Lowest of three stacked pistons in an air actuator, this one also carries the stem that shuts the valve. Datum: the underside of its disc, valve shut; up is positive.

- Runs in a 22 mm bore, whose floor is at -0.6 mm.
- Stem passes a 7 mm bore below the floor, tapered open down to -1.4 mm, and meets a button at -6.61 mm.
- A fixed divider with a 7 mm hole lies from 4.8 to 8.4 mm; its hole is tapered up to 5.6 mm.
- Carries the next piston at 9.0 mm, and takes air from a 2 mm hole in its centre.
- That air, up to 6.2 bar, must get out below both pistons.
- Sealed at disc, stem and rod by O-rings of 1.6 mm cord.
- Stroke 0.6 mm up; column force up to 375 N.
- -10 to 60 C, greased. 5,000 a year.

Stem, disc and rod must run true in three bores, so I turn them as one piece from 6061-T6, all grooves in one chucking, and anodise it for sliding. Every sliding diameter is 0.1 mm under its bore.

The disc is 3.6 mm thick: a 2 mm groove between 0.8 mm lands. Grooves are 1.44 mm deep from the bore wall, a 10% squeeze on the cord. The rod's groove is centred at 6.7 mm. It spans 5.7 to 7.7 mm shut and 6.3 to 8.3 mm open, always inside the divider's straight hole.

Air comes down a blind 2 mm hole. A 1.2 mm cross hole at -0.8 mm lets it out into the gap and taper below the disc, and a 1.5 mm slot across the rod's end feeds the next piston. The weakest loaded section is the rod's groove, 4.12 mm round the 2 mm hole: 375 / 10.2 = 37 MPa.

The part in OpenSCAD (millimetres):

```openscad
// Lower piston.

$fn = 96;
eps = 0.01;

LIFT = 0.6;  // set by the shim on the upper piston
PLAY = 0.1;  // on the diameter, off whatever slides
EDGE = 0.3;  // broken edges
ARRIS = 0.1;  // and those that must keep their face
GLAND = 1.44;
GROOVE_W = 2;
PORT_D = 4.6;
LEDGE = 8;
SEAT_EDGE = 0.7;
FOIL = 0.08;
PLIES = 2;
BUTTON_L = 8.5;
CROWN_R = 42;  // of the button's lower face
HOLDER_H = 7.3;
SOCKET_DEEP = 3.5;
ROD_BORE = 7;  // for the stem and all rods
FLOOR = 10.6;
LOWER_BORE = 22;
ROD_D = ROD_BORE - PLAY;
PISTON_T = 3.6;
DIVIDER_T = 3.6;
PISTON_GAP = 0.6;  // under each disc when shut: the springs' force goes to the seat
HEADROOM = LIFT + 0.6;  // over each disc when shut
STAGE = PISTON_GAP + PISTON_T + HEADROOM + DIVIDER_T;
STEM_SEAL = -4.3;  // O-ring on the stem
DIVIDER_SEAL = 6.7;  // and those on the rods that pass the dividers
LOWER_AIR_D = 2;  // air passage of the lower and middle pistons
CROSS_D = 1.2;  // and its way out under the lower
CROSS_AT = -0.8;
AIR_SLOT_W = 1.5;  // across a rod's end, lets the air out under the next piston
HOLDER_AT = LEDGE + PLIES * FOIL;
CROWN_SAG = CROWN_R - sqrt(pow(CROWN_R, 2) - pow(PORT_D / 2 + SEAT_EDGE, 2));  // into the seat's mouth
BUTTON_AT = HOLDER_AT - CROWN_SAG;
HOUSING_AT = HOLDER_AT + HOLDER_H - SOCKET_DEEP;
LOWER_AT = HOUSING_AT + FLOOR + PISTON_GAP;
STEM_L = LOWER_AT - BUTTON_AT - BUTTON_L;

// A disc with both its edges chamfered.
module disc(d, low, high, edge) {
    rotate_extrude()
        polygon([
            [0, low], [d / 2 - edge, low], [d / 2, low + edge],
            [d / 2, high - edge], [d / 2 - edge, high], [0, high]
        ]);
}

// A drilled hole with its 118 degree point, up from the origin.
module drilled(d, depth) {
    rotate_extrude()
        polygon([[0, -eps], [d / 2, -eps], [d / 2, depth], [0, depth + 0.3 * d]]);
}

module o_ring_groove(bore, z) {
    translate([0, 0, z])
        difference() {
            cylinder(d = bore, h = GROOVE_W, center = true);
            cylinder(d = bore - 2 * GLAND, h = GROOVE_W + 2 * eps, center = true);
        }
}

difference() {
    // A disc, its stem, and the rod that reaches through the divider to the next piston.
    union() {
        disc(LOWER_BORE - PLAY, 0, PISTON_T, ARRIS);
        disc(ROD_D, -STEM_L, STAGE, EDGE);
    }

    o_ring_groove(LOWER_BORE, PISTON_T / 2);
    o_ring_groove(ROD_BORE, DIVIDER_SEAL);
    translate([-ROD_BORE / 2, -AIR_SLOT_W / 2, STAGE - PISTON_GAP])
        cube([ROD_BORE, AIR_SLOT_W, PISTON_GAP + eps]);

    o_ring_groove(ROD_BORE, STEM_SEAL);
    translate([0, 0, STAGE])
        rotate([180, 0, 0])
            drilled(LOWER_AIR_D, STAGE - CROSS_AT + CROSS_D);
    translate([ROD_D / 2, 0, CROSS_AT])
        rotate([0, -90, 0])
            drilled(CROSS_D, ROD_D / 2);
}
```
